To drive a rubber track, this toothed wheel must move it 720 mm a turn, entering a row of holes 24 mm wide at 72 mm pitch and pushing on the 32 mm long steel cores between them. The track's cords, which set the pitch line, lie 12 mm outside its inner face and its body is 20 mm thick; on the wheel's axis sits a hub of 50 mm diameter with a flat flange of 96 mm diameter and six M8 threads on a 74 mm circle. Expect 230 N m when the track slips, 58 rpm, and constant mud and grit, with 240 wanted a year.

Moving 720 mm a turn at 72 mm pitch means ten teeth and a pitch radius of 114.6 mm. The track's inner face then rests on a root circle of 102.6 mm radius. The teeth rise 20 mm, to the outside of the track's body and no further.

Grit between tooth and core is the enemy, not strength: 2.0 kN at 12 mm above the root bends a 28 x 15 mm tooth at about 12 MPa. I therefore laser cut the wheel from 450 HB wear plate, which is hard as sold and needs no heat treatment. At 15 mm thick it has 4.5 mm to each side of the track's holes.

The teeth narrow from 28 to 14 mm on curved flanks, to enter and leave freely. Six 32 mm holes let mud through the disc.

The centre hole is 50.4 mm, and six 9 mm holes take the hub's screws. A worn wheel is replaced without its hub.

The part in CadQuery (millimetres):

```python
"""Sprocket. Each tooth enters a window of the track and pushes on the core ahead of it"""

import math
import cadquery as cq

CARCASS = 20
CORD = 12
TEETH, PITCH_R, TOOTH_TURN = 10, 114.6, 12
ROOT_R = PITCH_R - CORD
TIP_R, TOOTH_BASE, TOOTH_TIP, SPROCKET_T = ROOT_R + CARCASS, 28, 14, 15  # the gullets leave a core about 4 of backlash
MUD_HOLE, MUD_HOLE_PCD = 32, 142
HUB_D = 50
HUB_PCD = 74
HUB_SCREWS = 6
HUB_HOLE = 9


def circle_of(pcd, count, start=0):
    """Places at even steps on a pitch circle."""
    angles = [math.radians(start + 360 * k / count) for k in range(count)]
    return [(pcd / 2 * math.cos(a), pcd / 2 * math.sin(a)) for a in angles]


HUB_HOLES = circle_of(HUB_PCD, HUB_SCREWS, 30)

foot = math.sqrt(ROOT_R ** 2 - (TOOTH_BASE / 2) ** 2)
tooth = (
    cq.Workplane("XY")
    .moveTo(foot, -TOOTH_BASE / 2)
    .radiusArc((TIP_R, -TOOTH_TIP / 2), -40)
    .lineTo(TIP_R, TOOTH_TIP / 2)
    .radiusArc((foot, TOOTH_BASE / 2), -40)
    .lineTo(foot - 5, 0)
    .close()
)
outline = (
    cq.Sketch()
    .circle(ROOT_R)
    .parray(0, 90 - TOOTH_TURN, 360, TEETH)
    .face(tooth.val())
    .reset()
    .clean()
    .vertices()
    .fillet(4)
    .reset()
    .circle((HUB_D + 0.4) / 2, mode="s")
    .push(circle_of(MUD_HOLE_PCD, HUB_SCREWS))
    .circle(MUD_HOLE / 2, mode="s")
    .reset()
    .push(HUB_HOLES)
    .circle(HUB_HOLE / 2, mode="s")
    .reset()
)
sprocket = cq.Workplane("XY").placeSketch(outline).extrude(SPROCKET_T)

result = sprocket
```
